This block moves a track's idler axle when the belt is tensioned, and clamps it afterwards.

Datum is the axle's centre at its nominal place. The axle sits in a slot of the side rail and travels 10 mm forward and 5 mm rearward. The block lies against the rail's flat inner face. An M10 × 45 screw passes through it, square to that face, into the axle, and needs at least 15 mm of thread there; the thread starts 0.8 mm beyond the face.

An M6 tensioning screw comes from the rear, parallel to the rail and 14 mm from its face, level with the axle. Its tip stands 15 mm behind the datum and stays there. Its locknut begins 41.8 mm behind the datum.

The belt pulls the axle forward with up to 1.3 kN. Expect water, and 70 °C in the sun. Quantity: 100 a year.

Two screws at right angles decide this part. It is a plain block of aluminium 6061-T6, sawn from bar, drilled and tapped; nothing in its job asks for a profile.

It is 28 mm thick, which puts the tensioning screw in its middle and leaves the M10 screw 16 mm of thread in the axle. The cross hole is 11 mm.

The block reaches 32 mm behind the axle. With the axle fully rearward it still clears the locknut by 4.8 mm. Fully forward, the M6 screw keeps 7 mm of thread, where 1.3 kN shears it with about 1,300 / (π × 5 × 7) = 12 MPa.

The M6 thread is 25 mm deep, so the screw's tip never touches bottom: 3 mm remain at the rear end of travel. It stops 1.5 mm short of the cross hole. The block ends 14 mm forward of the axle's centre, which leaves 8.5 mm of metal beyond the cross hole, and is 30 mm high.

The part in CadQuery (millimetres):

```python
"""Slide block."""

import cadquery as cq

CLEAR = {3: 3.4, 4: 4.5, 5: 5.5, 6: 6.6, 8: 9, 10: 11}
SLIDE_BLOCK = (28, 46, 30)
SLIDE_FRONT = 14
JACK_DEPTH = 25


def make_slide_block():
    wide, long, high = SLIDE_BLOCK
    block = cq.Workplane("XY").box(wide, long, high).translate((0, long / 2 - SLIDE_FRONT, 0))
    cross_hole = cq.Workplane("YZ").circle(CLEAR[10] / 2).extrude(wide, both=True)
    jack_hole = (
        cq.Workplane("XZ", origin=(0, long - SLIDE_FRONT, 0))
        .circle(6 / 2)
        .extrude(JACK_DEPTH)
    )
    return block.cut(cross_hole).cut(jack_hole)


result = make_slide_block()
```
